Four lead screws raise a vehicle's deck. Each needs a housing for its bearings, fitted from above into a 62 mm bore in a 12 mm steel base plate.

Datum: the plate's upper face on the screw's axis.
- Two taper roller bearings, 20 x 47 x 15.25, are set against each other by a 32 mm nut, 9.6 high, under the lower one.
- The upper bearing's outer ring seats at z = -13, the lower one's at z = -23.
- A shaft seal 28 x 47 x 7 closes the top and a 47 x 7 cap the bottom. The screw ends at z = -50.
- Four M6 threads in the plate lie on a 74 circle. A pulley turns above z = 22.
- Below the plate, a wall stands 33 from the axis.

Thrust is 1.35 kN, or 2.7 kN if only two screws carry. Dusty air, 600 a year.

Everything is round about one axis, so the housing is turned, from hollow C45 bar to save boring. It is blackened.

A 61.96 mm body locates in the plate and clears the wall by 2. An 88 x 10 flange rests on top and carries the thrust. The M6 heads sit on it and end 6 below the pulley.

Both bearing seats are 46.96, a press fit, with a 10 mm land between them that stands 3 mm in. At 2.7 kN the land sees 2,700 / 414 = 6.5 N/mm². The upper bore runs out at z = 10 and takes the seal. The lower one runs to z = -62, with room for nut, screw end and cap. The wall round the bearings is 7.5 thick.

The seats are cut from opposite ends, so the second chucking grips the finished body. That keeps them in line within 0.04.

CAD program (CadQuery, mm):

```python
"""Screw housing. z = 0 lies on the lift base."""

import cadquery as cq

HOUSING_D, HOUSING_FLANGE, HOUSING_PCD, HOUSING_DROP = 62, (88, 10), 74, 62
TAPER, HOUSING_LAND = (20, 47, 15.25), (-23, -13)  # 30204, and the shoulder between the pair
CLEAR = {3: 3.4, 4: 4.5, 5: 5.5, 6: 6.6, 8: 9, 10: 11}

CUP_PRESS = 0.04
HOUSING_PLAY = 0.04

body, seat = (HOUSING_D - HOUSING_PLAY) / 2, (TAPER[1] - CUP_PRESS) / 2
(flange, top), (low, high) = (HOUSING_FLANGE[0] / 2, HOUSING_FLANGE[1]), HOUSING_LAND

# Half section (radius, z)
section = [
    (seat + 0.5, -HOUSING_DROP),
    (body - 1, -HOUSING_DROP),
    (body, 1 - HOUSING_DROP),
    (body, 0),
    (flange, 0),
    (flange, top - 0.5),
    (flange - 0.5, top),
    (seat + 0.5, top),
    (seat, top - 0.5),
    (seat, high),
    (seat - 3, high),
    (seat - 3, low),
    (seat, low),
    (seat, 0.5 - HOUSING_DROP),
]

housing = (
    cq.Workplane("XZ")
    .polyline(section)
    .close()
    .revolve(360, (0, 0, 0), (0, 1, 0))
    .faces(">Z")
    .workplane(origin=(0, 0, top))
    .polarArray(HOUSING_PCD / 2, 45, 360, 4)
    .hole(CLEAR[6], top)
)

result = housing
```
